- Takes water up through the handle of a washer gun, from the hose fitting to the valve body.
- Datum: the valve body's socket mouth. The hose fitting's socket mouth faces it, 95.5 mm away on the same axis.
- Both sockets: 1/2-28 thread tapped 13 mm deep, then an 11.0 mm sealing bore from 14.5 to 21 mm deep.
- The hose fitting must be able to stop at any angle without leaking.
- Handle: plastic cradles with a 13.3 mm bore round the tube.
- 345 bar in use, 520 bar in proof; 40 L/min; 150 °C. Pressure pulls each joint apart with 3.3 kN.
- 50,000 needed a year.

A stock size saves turning the full length: 12.7 mm 304 stainless tube with a 3 mm wall already has the diameter for the 1/2-28 thread and clears the cradles by 0.3 mm all round. Only the ends are machined, both to the same profile, so the tube fits either way round.

Each end has a 10.95 mm spigot, 9 mm long, with a groove for an 8.5 x 1.5 O-ring, and then 13 mm of thread. The O-ring seals and the thread holds, so the fitting can be turned to any angle and locked with adhesive. With 20 mm in each socket, the tube is 135.5 mm long and stops 1 mm short of the end of each sealing bore.

The spigot behind the O-ring is the thinnest section with pressure only inside. Hoop stress there is 76 MPa at 345 bar and 114 MPa in proof. The 6.7 mm bore keeps the water at 19 m/s.

The model, in CadQuery:

```python
"""Inlet tube. z = 0 is its tip in the valve body, whose socket mouth is at z = 20; +z runs to the hose fitting."""

import cadquery as cq

NPT_DEEP = 13.5
TUBE = 12.7
TUBE_BORE = 6.7
SPIGOT = 11
SPIGOT_LONG = 9
SPIGOT_GROOVE = (8.65, 1.5, 3.65)
MAKE_UP = 20
DRILLED = 21
INLET_FACE = 34
FIT = 0.05
INLET_LONG = NPT_DEEP + DRILLED
INLET_AT = 164
INLET_TUBE = INLET_AT - INLET_LONG - INLET_FACE + 2 * MAKE_UP


def section(*points):
    """Half a round piece, from (diameter, z) points."""
    return cq.Workplane("XZ").polyline([(d / 2, z) for d, z in points]).close()


def grooved(d, groove):
    root, start, end = groove
    return [(d, start), (root, start), (root, end), (d, end)]


def spigot_end(d):
    """From the tip, z = 0: the spigot, and the chamfer of the thread d behind it."""
    land = SPIGOT - FIT
    return [
        (land - 0.6, 0),
        (land, 0.5),
        *grooved(land, SPIGOT_GROOVE),
        (land, SPIGOT_LONG - (d - land) / 2),
        (d, SPIGOT_LONG),
    ]


end = spigot_end(TUBE)
tube = section(
    (TUBE_BORE, 0),
    *end,
    *[(d, INLET_TUBE - z) for d, z in end[::-1]],
    (TUBE_BORE, INLET_TUBE),
).revolve(360, (0, 0), (0, 1))

result = tube
```
